Three plugs, an earth screw and a cable's branches lie on the flat side of an actuator's motor unit. They need a cover that also anchors the cable. The datum is an M2.5 thread in the motor's side, on its centre line.

- Plugs lie from 16 mm ahead of the datum to 17 mm behind it. Within 10 mm of the centre line they are up to 7.5 mm high; from there out to 12.3 mm, up to 4 mm.
- 40 mm ahead, the motor's plastic end cap steps down to a 41 mm round nose. The step faces forward and has two 1.8 mm screw pilots, 17 mm above and below the centre line and 3.5 mm below the side's surface.
- The 6 mm cable leaves to the rear through a rubber grommet, 38 mm behind the datum and 7.5 mm above the side. The grommet's neck is 8 mm across, with a groove 2.4 mm wide.
- A housing stands 58.5 mm behind the datum.
- The cable gets pulled and knocked. Indoors, 0 to 40 °C.
- 500 a year.

A thin, closed cover with a screw well, ears and a cable notch is one moulding but several pieces in sheet metal. I mould it in ABS, with 1.6 mm walls and a two-plate mould that parts at the rim.

It is 80.6 mm long and 16 mm high. The sides lean from 32 mm at the base to 22 mm at the top, which releases it from the mould and sheds knocks.

- **Cable:** the rear wall has a notch, 8 mm wide and open at the rim. The grommet's groove slides onto the wall, and the motor's side then shuts it in, so a pull on the cable goes into the wall and not into the plugs.
- **Middle screw:** it sits in a deep well with a 2 mm floor.
- **Front:** the wall widens into two ears that reach 7 mm down beside the cap's nose and screw to its step. Their holes run across the mould's opening direction, so they are drilled in a jig, which saves side cores.

CAD program (CadQuery, mm):

```python
"""Cable duct.

Z runs to the rear from the duct's front face, X rises from the motor's side and Y goes up from the centre line; the datum thread lies at z = 41.6.
CAP_AT, DUCT_AT, DUCT_END and DUCT_WELL_AT are stations along the whole actuator.
"""

from math import radians, tan
import cadquery as cq

OVERALL = 459.5
CLEAR = {2: 2.4, 2.5: 2.9, 3: 3.4, 4: 4.5, 5: 5.5}
WELL_FLOOR = 2
MOTOR_W = 42
CAP_AT = OVERALL - 152
CAP_D = 41
CAP_NOSE_L = 33.5
CAP_WALL = 1.6
CAP_EDGE = 2
DUCT_SCREWS = [(17.5, 17), (17.5, -17)]
DUCT_SCREW_HOLE = 2.5
DUCT_AT, DUCT_END, DUCT_EARS, DUCT_EAR_DROP = CAP_AT + CAP_NOSE_L - CAP_WALL, 420, 41, 7
DUCT_H, DUCT_BASE, DUCT_TOP = 58 - MOTOR_W, 32, 22
DUCT_WELL_AT = 381
WELL_D = 5.2
DRAFT, SHUT_OFF, INNER_R = 1, 3, 0.6  # of the mouldings
LEAD_UP = 7.5
LEAD_NECK = 8


def lean(height, angle=DRAFT):
    return height * tan(radians(angle))


DUCT_L = DUCT_END - DUCT_AT
DUCT_WELL = DUCT_WELL_AT - DUCT_AT


def duct_plan(x, width, start, end):
    return cq.Workplane("YZ", origin=(x, 0, (start + end) / 2)).rect(width, end - start).val()


def loft(*plans):
    return cq.Workplane(obj=cq.Solid.makeLoft(list(plans)))


def duct_solid(wall=0):
    """The duct's outside, or with a wall the room in it; X rises from the side of the motor."""
    high = DUCT_H - wall
    top = DUCT_BASE - (DUCT_BASE - DUCT_TOP) * high / DUCT_H
    body = loft(
        duct_plan(0, DUCT_BASE - 2.1 * wall, wall, DUCT_L - wall),
        duct_plan(high, top - 2.1 * wall, wall + lean(high), DUCT_L - wall - lean(high, SHUT_OFF)),
    )
    if wall:
        return body.edges("not <X").fillet(INNER_R)
    return body.faces(">X").edges("|Z").fillet(CAP_EDGE)


def duct_neck():
    """The notch in the rear wall that holds the strain relief."""
    foot = LEAD_NECK / 2 + lean(LEAD_UP, SHUT_OFF)
    return (
        cq.Workplane("XY", origin=(0, 0, DUCT_L - 2 * CAP_WALL))
        .polyline([(0, -foot), (LEAD_UP, -LEAD_NECK / 2), (LEAD_UP, LEAD_NECK / 2), (0, foot)])
        .close()
        .extrude(2 * CAP_WALL)
        .moveTo(LEAD_UP, 0)
        .circle(LEAD_NECK / 2)
        .extrude(2 * CAP_WALL)
    )


def duct_cone(x, r, height, rise):
    return cq.Workplane(
        obj=cq.Solid.makeCone(r, r + lean(rise), height, cq.Vector(x, 0, DUCT_WELL), cq.Vector(1, 0, 0))
    )


def duct_well():
    return duct_cone(WELL_FLOOR, WELL_D / 2, DUCT_H, DUCT_H)


def duct_as_moulded():
    boss = WELL_D / 2 + 1.3
    # the front wall is wider, and reaches down beside the cap's nose
    ears = loft(
        duct_plan(0, DUCT_EARS, 0, CAP_WALL),
        duct_plan(-DUCT_EAR_DROP, DUCT_EARS - 1, lean(DUCT_EAR_DROP), CAP_WALL - lean(DUCT_EAR_DROP, 0.5)),
    ).union(
        loft(
            duct_plan(0, DUCT_EARS, 0, CAP_WALL),
            duct_plan(DUCT_H - 3, DUCT_TOP, lean(DUCT_H - 3), CAP_WALL - lean(DUCT_H - 3)),
        )
    )
    ears = ears.cut(cq.Workplane("XY").center(-MOTOR_W / 2, 0).circle((CAP_D + 0.4) / 2).extrude(CAP_WALL))
    screw_hole = cq.Workplane("YZ", origin=(0, 0, DUCT_WELL)).circle(CLEAR[2.5] / 2).extrude(WELL_FLOOR)
    return (
        duct_solid()
        .cut(duct_solid(CAP_WALL))
        .union(ears)
        .union(duct_cone(0, boss, DUCT_H - 1, DUCT_H - 1))
        .cut(duct_well())
        .cut(screw_hole)
        .cut(duct_neck())
    )


DUCT_EAR_HOLES = [(x - MOTOR_W / 2, y) for x, y in DUCT_SCREWS]

result = duct_as_moulded().cut(
    cq.Workplane("XY").pushPoints(DUCT_EAR_HOLES).circle(DUCT_SCREW_HOLE / 2).extrude(CAP_WALL)
)
```
